Along one side of a patient table runs a steel box tube, 40 mm wide and 690 mm long, with a sliding carriage inboard of it. A lid is needed over the tube that also holds a plastic side cover. Measure from the tube's foot end, its centreline and its top face. Across that foot end lies a beam 50 mm wide, flush with the tube's top and reaching 45 mm outboard. The cover's rim lies in a plane 67 mm outboard and spans from -62 to 692 mm. Its upper edge is 3 mm above the tube, with corners rounded to 12 mm at the foot end and 16 mm at the head end. The cover offers two 20 mm round pads in that plane, at 80 and 560 mm, 50 mm below the top face. Moving parts pass 38 mm inboard, 6 mm or more above the tube, and others from 23 mm inboard, 8 mm or more below its top face. Padding closes 10 mm above the tube. Expect leaning hands, rubbing straps and disinfectant. 200 are needed a year.

A lid with one hanging side is an L, so one laser-cut blank of 1.5 mm DC01 sheet with a single fold makes it, and no tool is needed for 200 a year. Hands and straps meet its edges, so the blank is deburred all round before it is folded. Bare, it would rust under disinfectant, so it is painted after folding, edges and holes too.

The top reaches 36 mm inboard, 2 mm short of the moving parts above it. It lies flat on the tube and the beam, and with low screw heads stays under the padding. Three 4.5 mm holes on the centreline, at 40, 340 and 640 mm, take M4 screws into the tube.

The skirt's outer face is 67 mm outboard, in the plane of the cover's rim. It hangs to 64 mm below the tube's top, so the 20 mm pads, centred at 50, bear on metal all round. Two 4.5 mm holes there let screws pass from inside, out of sight.

The deck runs from -56 to 690 mm, within the cover's length. But square ends would stand out past the cover's rounded upper corners, by 4.2 mm at the head end and 0.6 mm at the foot end, and hands and straps would meet square corners inboard too. A deck short enough to end behind the cover's corner would leave the tube's last 7 mm bare. So the blank is notched at both ends of the fold, 14 mm along it and 4 mm into top and skirt, and the four corners of each are rounded to 12 mm. The fold's ends then stay behind the cover's corners, and the tube stays covered to its end. The top still shows past those corners, but rounded, and 5 mm or more inboard of the cover's rim.

The model, in FreeCAD:

```python
"""Near deck. The lid over the tube, drawn from the tube's foot end, centreline and top face: x to the head end, y inboard, z up."""

import math
import FreeCAD as App
import Part
from FreeCAD import Vector

TABLE_TUBE = (40, 60, 5)
MEMBER_Y = 210
MEMBER_N = 82
MEMBER_LENGTH = 690
MEMBER_TOP = MEMBER_N + TABLE_TUBE[1] / 2
DECK_T, DECK_INNER, DECK_START, DECK_SKIRT, DECK_SCREWS = 1.5, 174, -56, 48, (40, 340, 640)
DECK_NOTCH, DECK_CORNER = (14, 4), 12  # a notch at each end of the fold: along it, and into top and skirt
COVER_Y = 277
COVER_BLOCKS = (80, 560)
COVER_BLOCK_N = 62
UP = Vector(0, 0, 1)


def toward(side):
    return Vector(0, side, 0)


def ribbon(start, corner, end, radius, thickness, x):
    """The section of a bent strip whose middle line runs from the top's edge round the corner to the skirt's foot."""
    y, z = corner[0] + radius, corner[1] - radius
    outer, inner = radius + thickness / 2, radius - thickness / 2

    def bend(r):
        s = r * math.sqrt(0.5)
        return Vector(x, y, z + r), Vector(x, y - s, z + s), Vector(x, y - r, z)

    a, b = bend(outer), bend(inner)
    top_out, top_in = Vector(x, start, z + outer), Vector(x, start, z + inner)
    foot_out, foot_in = Vector(x, y - outer, end), Vector(x, y - inner, end)
    edges = [
        Part.LineSegment(top_out, a[0]).toShape(),
        Part.Arc(*a).toShape(),
        Part.LineSegment(a[2], foot_out).toShape(),
        Part.LineSegment(foot_out, foot_in).toShape(),
        Part.LineSegment(foot_in, b[2]).toShape(),
        Part.Arc(b[2], b[1], b[0]).toShape(),
        Part.LineSegment(b[0], top_in).toShape(),
        Part.LineSegment(top_in, top_out).toShape(),
    ]
    return Part.Face(Part.Wire(edges))


def holes(d, depth, way, *spots):
    """Holes that start at the spots, on a face that looks the given way."""
    return [Part.makeCylinder(d / 2, depth, Vector(*spot), way * -1) for spot in spots]


edge, middle = MEMBER_Y - COVER_Y + DECK_T / 2, DECK_T / 2
section = ribbon(MEMBER_Y - DECK_INNER, (edge, middle), DECK_SKIRT - MEMBER_TOP, 1.5 * DECK_T, DECK_T, DECK_START)
deck = section.extrude(Vector(MEMBER_LENGTH - DECK_START, 0, 0))

cuts = holes(4.5, DECK_T, UP, *((s, 0, DECK_T) for s in DECK_SCREWS))
cuts += holes(4.5, DECK_T, toward(-1), *((s, MEMBER_Y - COVER_Y, COVER_BLOCK_N - MEMBER_TOP) for s in COVER_BLOCKS))
for end in (DECK_START, MEMBER_LENGTH):
    corner = Vector(end - DECK_NOTCH[0], MEMBER_Y - COVER_Y - DECK_NOTCH[1], DECK_T - DECK_NOTCH[1])
    cuts.append(Part.makeBox(2 * DECK_NOTCH[0], 2 * DECK_NOTCH[1], 2 * DECK_NOTCH[1], corner))
deck = deck.cut(cuts)

ends = [e for e in deck.Edges if min(abs(e.CenterOfMass.x - x) for x in (DECK_START, MEMBER_LENGTH)) < 1e-3]
deck = deck.makeFillet(DECK_CORNER, [e for e in ends if e.Length < 2 * DECK_T])  # the corners of top and skirt

result = deck
Part.show(result)
```
